This bracket holds the front half of a robot's sheet-metal base cover to the frame, and helps the rear half find its place. There is one at each side, left and right. Datum: the axis of a vertical M6 thread in the frame's flat foot plate.

- The cover's side wall is 1.9 mm sheet steel. Its inner face is 26.1 mm outboard of the datum.
- The front half's wall ends 14.3 mm ahead of the datum; the rear half's wall starts 13.7 mm ahead of it, in the same plane.
- The bracket belongs to the front half for good and rests on the frame plate.
- The rear half slides on from behind, after the M6 screw has been tightened from above.
- Load: the cover's weight and knocks.
- 100 a year. One shape should serve both sides.

Two jobs meet at the seam: a firm hold on the front wall and a guide for the rear one. One flat plate does both. Its outer edge lies against the front wall over 44 mm, which gives the weld its length, and stops 1.7 mm short of that wall's end.

Behind the seam the edge becomes a nose that tapers in by 2 mm over 28 mm. The rear wall finds the narrow end first and is led into line as it slides forward.

A 7 mm hole gives the M6 screw a little play for lining up the cover. The plate is 4.76 mm S235, stiff enough for knocks and easy to weld to the sheet. Because it is flat, the same laser-cut piece turned over fits the other side.

The part in CadQuery (millimetres):

```python
"""Box lug. Welded into the front half; its nose guides the rear half."""

import cadquery as cq

SHEET = 1.9
STRIP = 4.76
BOX_W = 430
LUG_X, LUG_Y = 187, 14  # cover screws, reached before the rear half goes on

edge = BOX_W / 2 - SHEET - LUG_X
result = (
    cq.Workplane("XY")
    .polyline([(-12, -60), (edge, -60), (edge, -LUG_Y - 2), (edge - 2, 12), (-12, 12)])
    .close()
    .extrude(STRIP)
    .edges("|Z and <X")
    .fillet(4)
    .edges(cq.selectors.NearestToPointSelector((edge - 2, 12, STRIP / 2)))
    .fillet(3)
    .faces(">Z")
    .workplane(origin=(0, 0, 0))
    .hole(2 * 3.5)
)
```
